Four AA cells (up to 14.5 by 50.5 mm) power a school robot car, and this holder carries them side by side across it, in series. The datum is the midpoint between the tops of two M3 posts, 23.25 mm ahead of it and behind it, which stand 8 mm above the deck; the tyres begin 37 mm to either side and a circuit board 35.9 mm ahead. Each positive contact with its strip is 1.3 mm thick, each spring with its strip needs at least 2.6 mm, and both are held by 2 mm rivets on the cell's axis; two 1.2 mm leads leave downward on the left. Pupils change cells by hand, pressing with up to 40 N, in 3,000 cars a year.

The length inside follows from the longest cell: 50.5 + 1.3 + 2.6 = 54.4 mm. Side walls of 1.8 mm make the tray 58 mm wide, clear of the tyres. At 15.5 mm pitch there is room for dividers 1.1 mm thick at the foot, cut low in the middle so that fingers reach the cells.

Polypropylene is cheap and bends often without breaking. The outer cells snap under curved lips that overhang them by about 0.9 mm. Slots, 1.6 mm wide at their foot and 2.2 mm at the top, part the lips from the side walls, so they can give way. Openings in the floor let the mould form the lips from below, without slides.

Both screws lie on the centre line, so a thumb on a cell's end would rock the tray. Four feet, 20 mm to either side, stop 0.1 mm above the deck and take that push.

Screw heads are sunk in the floor under the cells. Recesses outside hide the rivets' tails, and two 2.5 mm holes let the leads out.

The model, in build123d:

```python
"""Cell tray."""

import math
from build123d import *

M3_HOLE = 3.2
DRAFT = 0.6  # degrees, on moulded walls
SLOPE = math.tan(math.radians(DRAFT))
UP = (Align.CENTER, Align.CENTER, Align.MIN)
DOWN = (Align.CENTER, Align.CENTER, Align.MAX)
SHORT_POST = 8
TRAY_W = 58
TRAY_L = 63.4
TRAY_H = 15.7
TRAY_FLOOR = 2.1
TRAY_SIDE = 1.8
TRAY_CORNER = 5
CELL_D, CELL_PITCH, BAY_R, LIP_ANGLE = 14.5, 15.5, 7.3, 30
LIP_SLOT, LIP_ROOT, LIP_LEAN = 1.2, 6, 4  # slots that part the lips from the side walls: width if carried down to z = 0 along a side wall without draft, floor, and lean of the lips' ends, which widens them upward
CELL_Z = TRAY_FLOOR + CELL_D / 2
BAYS = [(k - 1.5) * CELL_PITCH for k in range(4)]
DIVIDER_T, NOTCH_TOP, NOTCH_FLOOR, NOTCH_Z = 1.1, 38, 25, 9.5
FINGER_TOP, FINGER_FLOOR, FINGER_Z, FINGER_R = 22, 19, 10, 1.5  # notches in the lips, to lift the outer cells out
FOOT_X, FOOT_D, FOOT_BORE, FOOT_GAP = 20, 5.6, 3, 0.1  # four feet take the push on a cell down to the deck
LINK_T = 0.3
LINK_W = 4.6
EYELET_HOLE = 2.1
EYELET_GRIP = 1.5
RECESS_D = 6.5
LINKS = [(-1, -CELL_PITCH), (1, 0), (-1, CELL_PITCH)]  # side and middle of the strips that put the cells in series
TAG_BARREL = 1.9
LEAD_HOLE = 2.5


def polar(r, angle):
    return (r * math.cos(angle), r * math.sin(angle))


LEAD_HOLES = [(TRAY_W / 2 - TRAY_SIDE - TAG_BARREL / 2 - 0.1, y) for y in (BAYS[0], BAYS[-1])]


def lip_point(r):
    y, z = polar(r, math.radians(LIP_ANGLE))
    return (BAYS[-1] + y, CELL_Z + z)


def lip_span():
    """All that lies between the slots at the lips' ends."""
    with BuildPart() as span:
        with BuildSketch():
            Rectangle(TRAY_W - 2 * (TRAY_SIDE + LIP_SLOT), 2 * TRAY_L)
        extrude(amount=TRAY_H, taper=LIP_LEAN)
    return span.part


def tray_windows():
    """The room under each curved lip, open through the floor."""
    tip, span = lip_point(BAY_R), lip_span()
    with BuildPart() as room:
        with BuildSketch(Plane.YZ):
            with BuildLine():
                Polyline(tip, (tip[0] - 0.75, 0), (BAYS[-1] + BAY_R + 0.1, 0), (BAYS[-1] + BAY_R, CELL_Z))
                RadiusArc((BAYS[-1] + BAY_R, CELL_Z), tip, -BAY_R)
            make_face()
        extrude(amount=TRAY_W / 2, both=True)
        add(span, mode=Mode.INTERSECT)
        mirror(about=Plane.XZ)
    return room.part


windows, span, wall = tray_windows(), lip_span(), TRAY_L / 2 - BAYS[-1] - 0.1
inner, tip, lip = TRAY_W / 2 - TRAY_SIDE, lip_point(BAY_R), lip_point(wall)
with BuildPart() as tray:
    with BuildSketch(Plane.YZ) as side:
        Trapezoid(TRAY_L + 0.1, TRAY_H, 90 - DRAFT, align=(Align.CENTER, Align.MIN))
        fillet(side.vertices().group_by(Axis.Y)[-1], TRAY_CORNER)
    extrude(amount=TRAY_W / 2, both=True)
    with BuildPart(mode=Mode.SUBTRACT):
        with BuildSketch(Plane.YZ):  # the slots let the lips give way to a cell
            Polygon((0, TRAY_FLOOR), (BAYS[-1] + BAY_R - 0.2, TRAY_FLOOR), (BAYS[-1] + BAY_R - 0.1, LIP_ROOT), (TRAY_L, LIP_ROOT), (TRAY_L, TRAY_H), (0, TRAY_H), align=None)
            mirror(about=Plane.YZ)
        extrude(amount=TRAY_W / 2, both=True)
        add(span, mode=Mode.SUBTRACT)
        with BuildSketch(Plane.YZ):  # the bays, and what lies above the lips
            with BuildLine():
                Polyline((0, TRAY_FLOOR), (tip[0] - 0.6, TRAY_FLOOR), tip, lip)
                RadiusArc(lip, (BAYS[-1] + wall, CELL_Z), wall)
                Polyline((BAYS[-1] + wall, CELL_Z), (TRAY_L / 2, CELL_Z - 0.1), (TRAY_L / 2, TRAY_H), (0, TRAY_H), (0, TRAY_FLOOR))
            make_face()
            mirror(about=Plane.YZ)
        extrude(amount=TRAY_W / 2, both=True)
        with BuildSketch(Plane.XY.offset(TRAY_H)):
            Rectangle(2 * (inner + (TRAY_H - CELL_Z) * SLOPE), 2 * TRAY_L)
        extrude(amount=-TRAY_H, taper=DRAFT, mode=Mode.INTERSECT)
    add(windows.solids(), mode=Mode.SUBTRACT)
    with BuildSketch(Plane.XZ) as notch:
        Polygon((-FINGER_FLOOR / 2, FINGER_Z), (FINGER_FLOOR / 2, FINGER_Z), (FINGER_TOP / 2, TRAY_H), (-FINGER_TOP / 2, TRAY_H), align=None)
        fillet(notch.vertices().group_by(Axis.Y)[0], FINGER_R)
    extrude(amount=TRAY_L, both=True, mode=Mode.SUBTRACT)
    with BuildSketch():
        with GridLocations(2 * FOOT_X, 2 * CELL_PITCH, 2, 2):
            Circle(FOOT_D / 2)
    extrude(amount=FOOT_GAP - SHORT_POST, taper=DRAFT)
    with GridLocations(2 * FOOT_X, 2 * CELL_PITCH, 2, 2):
        Cone(FOOT_BORE / 2 + SHORT_POST * SLOPE, FOOT_BORE / 2, SHORT_POST, align=DOWN, mode=Mode.SUBTRACT)
    with Locations(*LEAD_HOLES):
        Cylinder(LEAD_HOLE / 2, TRAY_FLOOR, align=UP, mode=Mode.SUBTRACT)
    for side, y in LINKS:  # dividers, low in the middle, each with a slit for its link
        with BuildPart():
            with BuildSketch(Plane.YZ):
                with Locations((y, TRAY_FLOOR)):
                    Trapezoid(DIVIDER_T, TRAY_H - TRAY_FLOOR, 90 - DRAFT, align=(Align.CENTER, Align.MIN))
            extrude(amount=inner + 0.5, both=True)
            with BuildSketch(Plane.XZ):
                Polygon((-NOTCH_FLOOR / 2, NOTCH_Z), (NOTCH_FLOOR / 2, NOTCH_Z), (NOTCH_TOP / 2, TRAY_H), (-NOTCH_TOP / 2, TRAY_H), align=None)
                slit = [(inner - 1, CELL_Z - LINK_W / 2 - 0.2), (inner + 1, CELL_Z - LINK_W / 2 - 0.2), (inner + 1, TRAY_H), (inner - 1.1, TRAY_H)]
                Polygon(*[(side * x, z) for x, z in slit[::side]], align=None)
            extrude(amount=TRAY_L, both=True, mode=Mode.SUBTRACT)
    with Locations(*[(0, y, TRAY_FLOOR) for y in (BAYS[0], BAYS[-1])]):  # for ISO 10642 M3
        CounterSinkHole(M3_HOLE / 2, 3.4, counter_sink_angle=90)
    with Locations(*[(0, y, TRAY_FLOOR) for y in BAYS[1:-1]]):
        Hole(M3_HOLE / 2)
    for side in (1, -1):
        for y in BAYS:
            with Locations(Plane((side * TRAY_W / 2, y, CELL_Z), z_dir=(side, 0, 0))):
                CounterBoreHole(EYELET_HOLE / 2, RECESS_D / 2, TRAY_SIDE - EYELET_GRIP + LINK_T, TRAY_SIDE + 0.5)

result = tray.part
```
